- Job: gives a wet thumb a hold where a 110 g model boat is picked up, and shows as the coloured inlay of a toothbrush handle.
- Seat: an oval recess in the handle's top, 60.5 × 11.5 mm, with a flat floor. Datum is that floor.
- The handle's surface along the middle lies about 2 mm above the floor at the front end and about 3.5 mm from mid-length to the rear end. It curves down to each side.
- Load: thumb pressure and the boat's weight.
- Outdoors, splashed, in sun.
- One piece a year.

The grip is printed in blue resin, which shows fine ribs cleanly and needs no tool for a single piece. It is built ribs up, so the support marks fall on the flat underside, where the glue hides them.

Its outline is a 60 × 11 mm oval, leaving 0.25 mm all round in the recess. The top follows the handle's curve and stands 0.3 mm above it, so the edge reads as an inlay.

The resin is hard, so the hold has to come from shape. Eleven cross ribs at a pitch of 3.1 mm rise about 0.8 mm above the surface. Each is part of a ring of 9 mm radius, so it arches over the handle from edge to edge.

The part in CadQuery (millimetres):

```python
"""Thumb grip, in the boat's axes: x runs aft, z up from the table. The recess's floor is at z = 73.5."""

import math
import cadquery as cq

BRUSH_FULLNESS = 2.5  # 2 is an ellipse
SPINE_ROWS = [  # along x, tail to head
    (-211, 0, 60, 1.6, 1.4), (-210, 0, 60.2, 6, 5), (-207, 0, 60.9, 9.5, 7.8), (-200, 0, 62.4, 12, 9.8),
    (-184, 0, 65.5, 14, 11.2), (-162, 0, 68.9, 15, 11.4), (-136, 0, 71.6, 14, 10), (-110, 0, 72.8, 13, 8.4),
    (-85, 0, 73, 10, 7.5), (-60, 0, 71.8, 6.5, 6.6), (-42, 0, 68.9, 6, 5.2), (-32, 0, 66.5, 8.5, 5),
    (-20, 0, 63.6, 11, 5), (-10, 0, 61.2, 10, 5), (-7, 0, 60.5, 6.5, 4), (-6, 0, 60.3, 1.8, 1.4)]
GRIP_FROM, GRIP_TO, GRIP_WIDTH, GRIP_PROUD = -153, -93, 11, 0.3
GRIP_FLOOR = 73.5
RIB_FIRST, RIB_PITCH, RIB_COUNT, RIB_R, RIB_CROWN, RIB_TOP = -128, 3.1, 11, 1.1, 9, 78


def sin(degrees):
    return math.sin(math.radians(degrees))


def cos(degrees):
    return math.cos(math.radians(degrees))


def evenly(rows, count):
    """Rows at even steps, on curves that pass through the given rows and never overshoot them."""
    steps = [math.dist(a, b) for a, b in zip(rows, rows[1:])]
    rates = [[(v - u) / h for u, v in zip(a, b)] for a, b, h in zip(rows, rows[1:], steps)]
    slopes = [rates[0], *([2 * p * q / (p + q) if p * q > 0 else 0 for p, q in zip(a, b)] for a, b in zip(rates, rates[1:])), rates[-1]]
    out = []
    for i in range(count):
        s, k = i * sum(steps) / (count - 1), 0
        while k < len(steps) - 1 and s > steps[k]:
            s, k = s - steps[k], k + 1
        t, h = s / steps[k], steps[k]
        out.append([(1 + 2 * t) * (1 - t) ** 2 * a + t * (1 - t) ** 2 * h * p + t * t * (3 - 2 * t) * b + t * t * (t - 1) * h * q
                    for a, b, p, q in zip(rows[k], rows[k + 1], slopes[k], slopes[k + 1])])
    return out


def oval(plane, half_width, above, below, fullness=2, count=16):
    """A smooth section that reaches above and below the plane's x axis by different amounts."""
    points = []
    for k in range(count):
        c, s = cos(360 * k / count - 90), sin(360 * k / count - 90)
        r = (abs(c) ** fullness + abs(s) ** fullness) ** (-1 / fullness)
        points.append(plane.toWorldCoords((half_width * r * c, (above if s > 0 else below) * r * s, 0)))
    return cq.Wire.assembleEdges([cq.Edge.makeSpline(points, periodic=True, parameters=list(range(count + 1)))])


def spine_skin(lift=0):
    sections = [oval(cq.Plane((x, y, z + lift), xDir=(0, 1, 0), normal=(1, 0, 0)), w / 2, d / 2, d / 2, BRUSH_FULLNESS)
                for x, y, z, w, d in evenly(SPINE_ROWS, 56)]
    return cq.Solid.makeLoft(sections)


def grip_room(gap):
    return (
        cq.Workplane("XY", origin=((GRIP_FROM + GRIP_TO) / 2, 0, GRIP_FLOOR))
        .ellipse((GRIP_TO - GRIP_FROM) / 2 + gap, GRIP_WIDTH / 2 + gap)
        .extrude(RIB_TOP + 1 - GRIP_FLOOR)
    )


skin, outline = spine_skin(GRIP_PROUD), grip_room(0)
rib = cq.Solid.makeTorus(RIB_CROWN, RIB_R)
ribs = [rib.moved(cq.Location((RIB_FIRST + k * RIB_PITCH, 0, RIB_TOP - RIB_R - RIB_CROWN), (0, 1, 0), 90))
        for k in range(RIB_COUNT)]
grip = cq.Workplane(obj=skin.fuse(*ribs).clean()).intersect(outline)

result = grip
```
